A table-saw sled has a 12 mm plywood deck, slit by the blade from its front edge. Design the bar that stands on that edge and holds the two halves level.

Datum: the blade's line, the deck's front edge and its top.
- The deck reaches 300 left and 350 right.
- On a line 7.5 behind the edge it is drilled for two 6 x 40 dowels, 275 each side, which stand 28.2 above the deck.
- On the same line six 3.5 mm wood screws come up at 50, 150 and 250 each side, 23.2 into the bar.
- The blade cuts 3 wide, up to 40 above the deck.

Room: 40 deep and 85 high. Boards and hands pass over the bar. Picked up by one end, the sled puts 5 Nm across the slit; assume this bar takes it all. Yearly need: 500.

The bar has to bridge the slit above the blade, so height matters more than thickness. It is routed from 15 mm plywood, which puts the deck's line of screws and dowels in the middle of its edge. It is 74 mm high with a 41 mm slot for the blade, leaving 33 mm. At 5 Nm the stress there is 6 x 5000/(15 x 33²) = 1.8 MPa, far below what plywood carries.

A length of 600 mm leaves 22 mm of wood beyond each dowel hole. The dowel holes are 6.1 mm wide and 29 deep, so the dowels do not bottom. Screw pilots are 2.5 mm, to keep the plies from splitting. The slot is 3 mm wide with a round end, as the router leaves it. Both top corners are rounded 12 mm, because hands pass over them.

The model, in CadQuery:

```python
"""Brace."""

from math import radians, tan
import cadquery as cq

HANDS = -1, 1
PILOT = {3: 2.1, 3.5: 2.5}
SINK = 0.2  # countersunk heads lie so far under the face
DECK_T = 12
KERF, KERF_H = 3, 41  # for work up to 40 thick; thicker work is turned over and cut twice
FENCE_L = 600
FENCE_H = 74
BRACE_T, BRACE_R = 15, 12
DECK_SCREW, DECK_SCREW_L = 3.5, 35
DECK_PILOT = DECK_SCREW_L + SINK - DECK_T
DECK_SCREW_Y = (-250, -150, -50, 50, 150, 250)
DOWEL_L = 40
DOWEL_HOLE = 6.1
DOWEL_Y = 275  # dowels set fence and brace square to the kerf
EDGE_DOWEL_DEPTH = DOWEL_L - DECK_T + 1


def blind_holes(d, depth, points):
    """Drilled holes with their points, up from each of the given points."""
    hole = (
        cq.Workplane("XZ")
        .polyline([(0, 0), (0, depth + d / 2 * tan(radians(31))), (d / 2, depth), (d / 2, 0)])
        .close()
        .revolve(360, (0, 0, 0), (0, 1, 0))
    )
    return cq.Workplane("XY").pushPoints(points).eachpoint(hole.val())


strip = (
    cq.Workplane("XY")
    .box(BRACE_T, FENCE_L, FENCE_H, centered=(False, True, False))
    .edges("|X")
    .edges(">Z")
    .fillet(BRACE_R)
)
strip = strip.cut(cq.Workplane("YZ").slot2D(2 * KERF_H, KERF, 90).extrude(BRACE_T))  # round end
strip = strip.cut(blind_holes(PILOT[DECK_SCREW], DECK_PILOT, [(BRACE_T / 2, y) for y in DECK_SCREW_Y]))
strip = strip.cut(blind_holes(DOWEL_HOLE, EDGE_DOWEL_DEPTH, [(BRACE_T / 2, h * DOWEL_Y) for h in HANDS]))

result = strip
```
